- Holds the plunger of a 1 ml syringe still while the barrel moves up and down over it.
- Datum: an upright plate's front face, and the plate's lower edge as height 0.
- Fixing: two M5 threads behind the plate, at height 6, 10 mm either side of the middle.
- Plunger: upright, axis 14 mm in front of the face. Its thumb rest is 8.6 mm across and 1.2 mm thick, with its top at height 9.7. The stem above is 4.2 mm.
- The moving carriage comes down to height 15.
- Below, in front of the plate, there is free room down to the machine's deck, 18 mm under the plate's lower edge.
- Load: up to 15 N, up and down.
- Each 0.1 mm of play costs 1.7 µl, so there must be none.
- The syringe is changed from the front, with a common hand tool.
- 20 a year, room temperature.

The thumb rest has to slide in from the front and then sit without play. A T-slot does the first: 9 mm wide for the rest and 4.6 mm for the stem. It is 1.8 mm high, so the 1.2 mm rest enters freely.

An M4 hexagon screw from below then presses the rest against the slot's roof. Its head stays under the block, where a spanner reaches it from the front. It runs in a brass insert, since a thread in the plastic would wear with every syringe.

I print the block in PLA; the slot would be slow to mill and the load is only 15 N. The roof is 2.8 mm thick and brings the block to 12.5 mm, so the carriage clears it by 2.5 mm.

Two M5 screws hold it to the plate, with their heads sunk 2 mm. The plunger screw is only set lightly, because PLA creeps.

CAD program (OpenSCAD, mm):

```openscad
// Plunger anchor. z = 0 lies on the plate's front face, and y is the height
// above the plate's lower edge; a hexagon screw from below, set lightly with a
// spanner from the front, clamps the plunger's thumb rest under the roof of the
// T-slot.

$fn = 96;
eps = 0.01;

CLEAR_4 = 4.5;
CLEAR_5 = 5.5;
FOOT_H = 4;
DECK_T = 6;
DECK_Z = FOOT_H + DECK_T;
RISER_H = 18;
END_L = 50;
END_T = 12;
SHIELD_T = 3;
SHIELD_SCREW_Y = 10;
SYRINGE_X = 67;
PLUNGER_Z = 36.5;
THUMB_D = 8.6;
THUMB_T = 1.2;
ANCHOR_W = 40;
ANCHOR_H = 12.5;
ANCHOR_L = 21.5;
ANCHOR_SINK = 2;

axis = SYRINGE_X - END_L - SHIELD_T;
roof = PLUNGER_Z + THUMB_T - DECK_Z - RISER_H;

// A slot from the axis out through the end at z = ANCHOR_L, between the heights y0 and y1.
module slot(width, y0, y1) {
    translate([0, y1, 0])
        rotate([90, 0, 0])
            linear_extrude(y1 - y0)
                hull()
                    for (z = [axis, ANCHOR_L + eps])
                        translate([0, z]) circle(d = width);
}

// A stepped hole that goes in along +z: d1 down to depth1, then d2 down to depth2.
module hole(d1, depth1, d2, depth2) {
    translate([0, 0, -eps]) cylinder(d = d1, h = depth1 + eps);
    translate([0, 0, -eps]) cylinder(d = d2, h = depth2 + eps);
}

difference() {
    translate([-ANCHOR_W / 2, 0, 0]) cube([ANCHOR_W, ANCHOR_H, ANCHOR_L]);

    slot(THUMB_D + 0.4, roof - THUMB_T - 0.6, roof);
    slot(4.6, roof - eps, ANCHOR_H + eps);

    for (s = [-1, 1])
        translate([s * SHIELD_SCREW_Y, END_T / 2, ANCHOR_L])
            rotate([180, 0, 0])
                hole(9, ANCHOR_SINK, CLEAR_5, ANCHOR_L + eps);

    // heat-set insert M4
    translate([0, 0, axis])
        rotate([-90, 0, 0])
            hole(5, 6.5, CLEAR_4, roof - THUMB_T);
}
```
